- Ends the right wing of a drone with a 3,000 mm span, and gives access to the aileron's hinge wire behind it.
- Datum: the open end of the wing panel, 50 mm inside the span limit; x aft from the leading edge.
- Wing section: chord 285 mm. Arcs from the nose, joined by 2 mm flats, above: R5 47°, R24 24°, R160 15°, R520 4°, R520 9°; below: R5 62°, R42 22°, R540 6°, R540 2.5°; then straight. Skin 0.5 mm.
- The panel is empty for 32 mm inward, but for its main spar: a 22 mm tube at x 80, 3.6 mm above the leading edge, which ends 7.6 mm in. At 32 mm a rib carries the wire's head at x 213, which ends 30.5 mm in. The wire must not creep out in flight.
- The lower skin has 2.5 mm holes for 2.2 × 6.5 tapping screws at x 115 and 213, 24 mm in.
- Air load about 6 N; knocks on landing.
- 20 a year.

The tip has to come off, keep a wire in and take knocks, in a shape that curves every way. I print it in nylon powder, hollow, and open at the root so the powder runs out.

Outside, the leading edge sweeps back to x 170 over the last 50 mm, the section thins to about a seventh and droops 12 mm. The span is used up exactly.

The hollow ends 38.5 mm out, where the tip's own wall is still over 0.8 mm all round. If it ran 2 mm further, to 40.5 mm, the wall would fall to about 0.5 mm along the top and the leading edge, which won't take knocks.

A spigot reaches 30 mm into the panel, 0.15 mm inside the skin, with a 1.2 mm wall. It ends at x 255, ahead of the trailing edge. The main spar's end stands in its hollow, with nearly 4 mm free above and below. Two posts, 6 mm wide, cross it from top to bottom for the screws, with 1.8 mm pilots. The rear one stands right behind the hinge wire, and its end lies 0.5 mm from the wire's head. So the wire can't creep out, and needs no clip of its own: two screws free tip and wire together.

The model, in build123d:

```python
"""Right wing tip. It is screwed on. The post for its rear screw keeps the aileron's hinge wire in.
y runs outward from the aircraft's centre line, so the wing panel's open end is at y 1450."""

import math
from collections import namedtuple
from build123d import *

PLAY = 0.15
SKIN = 0.5
WALL = 1.2
PILOT_D = 1.8
Foil = namedtuple("Foil", "upper lower chord rib_short")
WING = Foil(((5, 47), (24, 24), (160, 15), (520, 4), (520, 9)), ((5, 62), (42, 22), (540, 6), (540, 2.5)), 285, 14)
LAND = 2  # the flat between two arcs
TIP_Y = 1450
TIP = [(0, 0, 1, 0), (12, 20, 0.86, -3), (26, 52, 0.62, -7), (40, 104, 0.36, -10), (50, 170, 0.14, -12)]  # out, leading edge, thickness, droop
TIP_LAP, TIP_SCREWS_X, TIP_SCREW_IN = 30, (115, 213), 24
HOLLOW_END = 38.5  # out; 2 mm further, the wall over it would be too thin for knocks


def polar(radius, angle):
    return Vector(radius * math.cos(math.radians(angle)), 0, radius * math.sin(math.radians(angle)))


def foil_side(arcs, way, stretch=0.0, inset=0.0):
    """Start, middle and end of each arc of a section's upper (way 1) or lower (-1) side. A longer chord lengthens the flat at the crown."""
    at, heading, out = Vector(), 90, []
    for k, (radius, angle) in enumerate(arcs):
        centre = at + polar(radius, heading - 90) + Vector(stretch * (k == len(arcs) - 1), 0, 0)
        out.append([centre + polar(radius - inset, heading + 90 - angle * f) for f in (0, 0.5, 1)])
        heading -= angle
        at = centre + polar(radius, heading + 90) + polar(LAND, heading)
    return [[Vector(p.X, 0, way * p.Z) for p in arc] for arc in out]


def foil_z(foil, way, x, chord, inset=0.0):
    """Height of the upper or lower rear flat at x."""
    arcs = foil.upper if way > 0 else foil.lower
    end = foil_side(arcs, way, chord - foil.chord, inset)[-1][2]
    return end.Z - way * (x - end.X) * math.tan(math.radians(arcs[-1][1]))


def foil_runs(foil, chord, inset=0.0, end=None, at=(0, 0, 0)):
    """A section's lines (two points) and arcs (three), from the lower trailing edge round the nose to the upper one."""
    upper, lower = (foil_side(arcs, way, chord - foil.chord, inset) for arcs, way in ((foil.upper, 1), (foil.lower, -1)))
    arcs = [arc[::-1] for arc in lower[:0:-1]] + [[lower[0][2], upper[0][0], upper[0][2]]] + upper[1:]
    first, last = (Vector(end or chord, 0, foil_z(foil, way, end or chord, chord, inset)) for way in (-1, 1))
    runs = [run for before, arc in zip([[first], *arcs], arcs) for run in ([before[-1], arc[0]], arc)] + [[arcs[-1][-1], last]]
    return [[point + at for point in run] for run in runs]


def edges_of(runs):
    return [Edge.make_line(*run) if len(run) == 2 else Edge.make_three_point_arc(*run) for run in runs]


def foil_edges(foil, chord, inset=0.0, end=None, at=(0, 0, 0)):
    return edges_of(foil_runs(foil, chord, inset, end, at))


def foil_face(foil, chord, inset=0.0, end=None, at=(0, 0, 0)):
    edges = foil_edges(foil, chord, inset, end, at)
    return Face(Wire([*edges, Edge.make_line(edges[-1] @ 1, edges[0] @ 0)]))


def slab(x0, x1, y0=-200, y1=200, z0=-200, z1=200, place=Location()):
    return Solid.make_box(x1 - x0, y1 - y0, z1 - z0, Plane((x0, y0, z0))).moved(place)


TIP_SCREWS = [Pos(x, TIP_Y - TIP_SCREW_IN, foil_z(WING, -1, x, WING.chord)) * Rot(0, 180 - WING.lower[-1][1], 0) for x in TIP_SCREWS_X]


def tip_face(foil, y, edge, thickness, droop, inset=0.0):
    """The foil's section with its leading edge moved aft and its thickness scaled."""
    outline = Wire(foil_edges(foil, foil.chord, inset, foil.chord - 45 * bool(inset)))
    points = [outline @ (0.5 + math.copysign(abs(k / 20) ** 1.9, k) / 2) for k in range(-20, 21)]
    blunt = lambda p, k: math.copysign(0.7, k) * (1 - thickness) * p.X / foil.chord
    points = [(edge + p.X * (1 - edge / foil.chord), y, p.Z * thickness + droop + blunt(p, k - 20)) for k, p in enumerate(points)]
    return Face(Wire([Edge.make_spline(points, parameters=list(range(41))), Edge.make_line(points[-1], points[0])]))


side = 1

with BuildPart() as room:
    extrude(foil_face(WING, WING.chord, SKIN + PLAY + WALL, WING.chord - 45, (0, TIP_Y + 1, 0)), amount=TIP_LAP + 1, dir=(0, -1, 0))
    add([slab(x - 3, x + 3, 0, TIP_Y - TIP_SCREW_IN + 4) for x in TIP_SCREWS_X], mode=Mode.SUBTRACT)
with BuildPart() as tip:
    loft([tip_face(WING, TIP_Y + out, *row) for out, *row in TIP])
    extrude(foil_face(WING, WING.chord, SKIN + PLAY, WING.chord - 30, (0, TIP_Y, 0)), amount=TIP_LAP, dir=(0, -1, 0))
    add(room.part, mode=Mode.SUBTRACT)
    loft([tip_face(WING, TIP_Y + min(out + 0.5, HOLLOW_END), edge + 4, *row, 2.8) for out, edge, *row in TIP[:-1]], mode=Mode.SUBTRACT)
    with Locations(*TIP_SCREWS):
        Hole(PILOT_D / 2, 8)
    if side < 0:
        mirror(about=Plane.XZ, mode=Mode.REPLACE)

result = tip.part
```
